Inside a robot's column, twelve cables and hoses rise along the slew axis and twist as the column turns. This part guards them and holds their upper clamp.

Heights from the underside of the column's foot plate:
- The foot plate is 19.5 mm thick. Spent chain oil collects on it and must not reach the cables.
- The lower clamp is fixed to the base; its top is at -83 mm.
- The upper clamp, a rubber insert 64 mm across and 20 mm high, closes on the cables when squeezed to 62 mm.
- The bundle is 52 mm across. It twists 165° each way and may twist 180° a metre.
- A counterweight runs up and down beside it, its face 43.7 mm from the axis.
- 100 a year.

The twist sets the length. At 180° a metre, 165° needs 0.92 m of free cable. A tube 958 mm long, with the insert in its top end, leaves 83 + 958 - 20 = 1,021 mm between the clamps, so the cables see 162° a metre.

The bore is 62 mm, which squeezes the insert by the 2 mm it needs and leaves 5 mm round the bundle. With a wall of 1.5 mm the outside is 65 mm, and the counterweight passes 11 mm away.

Precision steel tube comes in this section with a smooth bore, so the part is only sawn to length, deburred and chamfered in the bore. In S235 it can be welded tight into the foot plate, which then holds the oil like a pan with the cables dry inside the tube.

The bore's edge is broken by 0.5 mm at both ends, before the tube is welded in. Sawn ends are sharp: the cables are drawn in past them, and the lower rim turns round the cables with only 5 mm to spare, so a slack one could chafe there.

CAD program (OpenSCAD, mm):

```openscad
// Loom tube. Welded tight into the foot flange: it keeps oil and counterweight off the loom.

$fn = 96;

SHOULDER = 2;  // the step that locates the slewing ring, on which the column turns
EDGE_BREAK = 0.5;  // at 45 degrees, on the bore's ends, where the cables pass
FLOOR_T = 20;
DRUM_H = 225;
DECK_T = 20;
DECK_Z = FLOOR_T + DRUM_H;
RING_Z = DECK_Z + DECK_T - SHOULDER;
RING_H = 56;
TABLE_T = 25;
TABLE_Z = RING_Z + RING_H - SHOULDER;
SLEEVE_BORE = 62;
LOOM_TUBE_D = 65;
LOOM_TOP = 1300;
FOOT_Z = TABLE_Z + TABLE_T;

module tube(d, bore, h) {
    rotate_extrude()
        polygon([
            [bore / 2 + EDGE_BREAK, 0],
            [d / 2, 0],
            [d / 2, h],
            [bore / 2 + EDGE_BREAK, h],
            [bore / 2, h - EDGE_BREAK],
            [bore / 2, EDGE_BREAK]
        ]);
}

tube(LOOM_TUBE_D, SLEEVE_BORE, LOOM_TOP - FOOT_Z);
```
